A 7 kg battery rides in a sheet-metal cradle on a mobile robot. Something must lie between them to soften floor shocks and keep the battery off the fasteners in the cradle's floor.

- The battery measures 150 x 240 mm, and its underside is flat inside 3 mm chamfers. The cradle measures 152 x 242 mm inside, with 2 mm radii at the foot of its walls.
- From the cradle's centre, four screw heads, 7.6 mm wide and 2.2 mm high, stand at (±50, ±60).
- Eight nuts, 11 mm wide, stand at (±26, ±34) and (±26, ±86). With their screw ends they rise 3.5 mm above the cradle's floor.
- A strap holds the battery down from above.
- It must stay in place when the battery is lifted out.
- Yearly need: 200.

The screw ends set the thickness. They rise 3.5 mm, so a 6 mm mat keeps the battery 2.5 mm above them. The battery's weight hardly presses it: 69 N on about 30,000 mm² is 0.002 MPa.

The mat is closed-cell EPDM sponge, to soften floor shocks. Solid EPDM does not: with a modulus of about 4 MPa it gives under 0.02 mm even at five times the battery's weight, and passes the shock on. A medium grade of sponge, which takes about 0.05 MPa to squeeze by a quarter, gives about 0.35 mm at the same load and still keeps the battery some 2 mm above the screw ends.

It is cut from the sponge sheet as one flat piece, 140 x 230 mm, with 6 mm corners. That leaves 6 mm to each cradle wall, clear of the bend radii, and the mat still supports the battery to within 5 mm of its edges.

Twelve holes of 14 mm clear the nuts and screw heads. One size serves both, with 1.5 mm round the nuts, so the mat need not be laid exactly. It is glued to the cradle and stays there when the battery comes out.

The model, in build123d:

```python
"""Battery mat. Cushions the pack and lifts it clear of the screws and nuts under it"""

from build123d import *

BOTH = (-1, 1)  # right and left, or rear and front
CORNERS = [(sx, sy) for sx in BOTH for sy in BOTH]
CASTOR_Y = 60
CASTOR_HOLES = 52
BATTERY = (150, 240, 140)
CRADLE_HOLES = (100, 120)
MAT_T = 6  # closed-cell EPDM sponge, medium grade


def grid(length, width):
    return [(sx * length / 2, sy * width / 2) for sx, sy in CORNERS]


CASTOR_SCREWS = [(x, sy * CASTOR_Y + y) for sy in BOTH for x, y in grid(CASTOR_HOLES, CASTOR_HOLES)]  # the eight nuts, from the cradle's centre
NUT_ROOM = 14  # holes round the nuts and screw heads

with BuildPart() as mat:
    with BuildSketch():
        RectangleRounded(BATTERY[0] - 10, BATTERY[1] - 10, 6)
        with Locations(*grid(*CRADLE_HOLES), *CASTOR_SCREWS):
            Circle(NUT_ROOM / 2, mode=Mode.SUBTRACT)
    extrude(amount=MAT_T)

result = mat.part
```
